- Closes the back of a robot's electronics box and carries its controls and power board.
- Datum: centre of the box's rear face, 110 wide and 180 high, seen from behind.
- Frame: 15 mm bars all round. The upright ones have slots for M3 nuts 47.5 mm either side of the centre.
- Power board: 76 x 84 mm, M3 holes 67 x 75 apart, centred 28 mm below the datum and 9 mm inside the cover.
- Stop switch: 16 mm thread, 30 mm head, 30 deep behind the panel; it gets struck by hand.
- Start button: 12 mm thread, 20 deep, nut 14 across flats.
- Main switch: snaps into 19.2 x 12.9 mm, 17 deep.
- Full sun, dry weather. Two are made each year.

All three controls reach deeper than the 9 mm in front of the board, so they must sit clear of it. The board's upper edge is at +14 mm. The main switch and the start button lie at +28, the button 26 mm to the left, and its nut stays 6 mm above the board.

The stop switch sits highest, at +55, where a hand finds it first. The frame's top bar begins 20 mm above its centre and backs the sheet when the switch is struck.

The cover is flat, 110 x 179 mm, half a millimetre short at top and bottom so that it cannot foul its neighbours. Four 3.4 mm holes at ±47.5 and ±60 meet the slots, and four more carry the board on spacers.

With only flat outlines and holes, laser-cut sheet needs no tool. ASA keeps its strength in sunlight and is less brittle than acrylic under a struck button; 2 mm also suits the snap-in switch.

CAD program (FreeCAD, mm):

```python
"""Rear cover."""

import FreeCAD as App
import Part
from FreeCAD import Vector

CLEAR_3 = 3.4
BOX_W = 110
BOX_H = 180
BEAM = 15
BEAM_X = (BOX_W - BEAM) / 2
COVER_T = 2
REAR_SCREW_Z = (30, 150)
STOP_Z, STOP_HOLE, MAIN_SWITCH_Z, MAIN_SWITCH_HOLE = 145, 16, 118, (19.2, 12.9)
START_AT = (-26, MAIN_SWITCH_Z - BOX_H / 2)
START_HOLE = 12
BOARD_HOLES = (67, 75)
BOARD_Z = 62
SIDES = (1, -1)


def four(a, b):
    return [(i * a, j * b) for i in SIDES for j in SIDES]


def block(width, length, thickness, at=(0, 0)):
    return Part.makeBox(width, length, thickness, Vector(at[0] - width / 2, at[1] - length / 2, 0))


def sheet(blank, thickness, holes):
    """A flat piece with round holes, given as {diameter: [centres]}."""
    return blank.cut([Part.makeCylinder(d / 2, thickness, Vector(x, y, 0))
                      for d, centres in holes.items() for x, y in centres])


def plate(width, length, thickness, r):
    flat = block(width, length, thickness)
    corners = [e for e in flat.Edges if abs(e.CenterOfMass.z - thickness / 2) < 1e-6]
    return flat.makeFillet(r, corners)


REAR_SCREWS = [(side * BEAM_X, z - BOX_H / 2) for side in SIDES for z in REAR_SCREW_Z]


def pattern(pitch, at=(0, 0)):
    return [(at[0] + u, at[1] + v) for u, v in four(pitch[0] / 2, pitch[1] / 2)]


edge = plate(BOX_W, BOX_H - 1, COVER_T, 2)
edge = edge.cut(block(*MAIN_SWITCH_HOLE, COVER_T, (0, MAIN_SWITCH_Z - BOX_H / 2)))

result = sheet(edge, COVER_T, {
    CLEAR_3: REAR_SCREWS + pattern(BOARD_HOLES, (0, BOARD_Z - BOX_H / 2)),
    STOP_HOLE + 0.2: [(0, STOP_Z - BOX_H / 2)],
    START_HOLE + 0.2: [START_AT],
})
Part.show(result)
```
